A 200 mm auger on a screed needs a housing that is also the head's backbone. Take the auger's axis as datum, x towards the machine, y from its centre line. End plates close the housing at y = −1,190 and 1,280. A float hangs on the side away from the machine, on M10 mounts at y = 0 and ±1,000, 67 mm below and 33 mm above the axis, bolted to a face at x = −130. Four M10 blade bolts sit in the lower row at ±330 and ±700. Lift feet stand on top at y = ±660. From above, M10 screws reach the right bearing: four at x = ±76, 15 mm either side of y = 1,245, and two at x = ±32 on that line. The drive motor sits over the roof, and the M10 screw under it that tensions its chain passes through the roof at x = 0, y = −1,165. A snag at y = 1,285 can pull with 6.9 kN. Concrete enters from the machine's side; 100 a year.

One sheet of 4 mm S235, folded twice, gives a roof 270 mm deep, a 250 mm wall for the float and a 50 mm lip. The machine's side stays open below the lip for the concrete. A closed box would trap it.

The snag bends the head sideways with 6.9 kN × 625 mm = 4.3 kN m beyond the lift foot. The roof acts as the web, the wall and lip as its flanges, with about 120,000 mm³. Alone that gives some 35 MPa, but the lopsided section also bends up or down, and the lip's lower edge sees about 50 MPa. S235 yields at 235 MPa, so 4 mm is enough in bending; how far the open section twists is to be tested.

The flights clear the wall by 26 mm and the roof by 51 mm. Ten 11 mm holes in the wall take mounts and blade. Seven 12 mm holes in the roof leave the bearing and motor screws play.

Narrow slots at three places take the tabs of inner knees. They locate the knees for welding, without a fixture. The sheet is 2,470 mm long, the distance between the end plates.

CAD program (OpenSCAD, mm):

```openscad
// Auger housing. The auger's axis lies at x = -830, z = 335; z points up.

$fn = 96;
eps = 0.1;

AUGER_X = -830;
CLEAR_M10 = 11;
SLIP = 0.3;  // play of a laser-cut hole round what is welded into it

HOUSING_FRONT = -960;
HOUSING_REAR = -690;
HOUSING_TOP = 490;
HOUSING_LIP = 440;
HOUSING_BOTTOM = 240;
HOUSING_T = 4;
HOUSING_Y = [-1190, 1280];
KNEE_Y = [-1105, -715, -115];  // their tabs show in the housing's slots as seams
KNEE_T = 4;
KNEE_TAB = 3;
KNEE_TOP_TAB = [18, 62];
KNEE_TABS = [for (top = [22, 64, 106]) [-top - 22, -top]];
ISOLATOR_Y = [-1000, 0, 1000];
ISOLATOR_Z = [268, 368];
PLOUGH_BOLT_Y = [-700, -330, 330, 700];
TENSION_Y = -1165;
JACK_Y = 1245;
HANGER_BOLTS = [for (x = [-76, 76], y = [-15, 15]) [x, y]];
JACK_SCREWS = [for (x = [-32, 32]) [x, 0]];
TOP_HOLE_D = 12;

HOUSING_CORNER = [HOUSING_FRONT + HOUSING_T, HOUSING_TOP - HOUSING_T];
ISOLATORS = [for (y = ISOLATOR_Y, z = ISOLATOR_Z) [y, z]];
PLOUGH_BOLTS = [for (y = PLOUGH_BOLT_Y) [y, ISOLATOR_Z[0]]];

function arc(centre, r, from, to, steps = $fn / 4) =
    [for (i = [0:steps])
        let (a = from + (to - from) * i / steps)
        centre + r * [cos(a), sin(a)]];

// The section of the folded sheet, x across and z up.
module section() {
    inner = HOUSING_T;
    outer = inner + HOUSING_T;
    rear = [HOUSING_REAR - outer, HOUSING_TOP - outer];
    front = [HOUSING_FRONT + outer, HOUSING_TOP - outer];
    polygon(concat(
        [[HOUSING_REAR, HOUSING_LIP]],
        arc(rear, outer, 0, 90),
        arc(front, outer, 90, 180),
        [[HOUSING_FRONT, HOUSING_BOTTOM], [HOUSING_FRONT + HOUSING_T, HOUSING_BOTTOM]],
        arc(front, inner, 180, 90),
        arc(rear, inner, 90, 0),
        [[HOUSING_REAR - HOUSING_T, HOUSING_LIP]]
    ));
}

// A box between three pairs of faces.
module block(xs, ys, zs) {
    translate([xs[0], ys[0], zs[0]])
        cube([xs[1] - xs[0], ys[1] - ys[0], zs[1] - zs[0]]);
}

module front_holes() {
    for (p = concat(ISOLATORS, PLOUGH_BOLTS))
        translate([HOUSING_FRONT - eps, p[0], p[1]])
            rotate([0, 90, 0])
                cylinder(d = CLEAR_M10, h = HOUSING_T + 2 * eps);
}

module top_holes() {
    for (p = concat(
        [for (q = concat(HANGER_BOLTS, JACK_SCREWS)) q + [AUGER_X, JACK_Y]],
        [[AUGER_X, TENSION_Y]]
    ))
        translate([p[0], p[1], HOUSING_TOP - HOUSING_T - eps])
            cylinder(d = TOP_HOLE_D, h = HOUSING_T + 2 * eps);
}

module knee_slots() {
    x = HOUSING_CORNER[0];
    z = HOUSING_CORNER[1];
    room = KNEE_TAB + SLIP;
    half = (KNEE_T + SLIP) / 2;
    for (y = KNEE_Y) {
        ys = [y - half, y + half];
        block([x + KNEE_TOP_TAB[0] - SLIP, x + KNEE_TOP_TAB[1] + room], ys,
              [z - eps, HOUSING_TOP + eps]);
        for (tab = KNEE_TABS)
            block([HOUSING_FRONT - eps, x + eps], ys,
                  [z + tab[0] - room, z + tab[1] + SLIP]);
    }
}

difference() {
    translate([0, HOUSING_Y[1], 0])
        rotate([90, 0, 0])
            linear_extrude(height = HOUSING_Y[1] - HOUSING_Y[0])
                section();
    front_holes();
    top_holes();
    knee_slots();
}
```
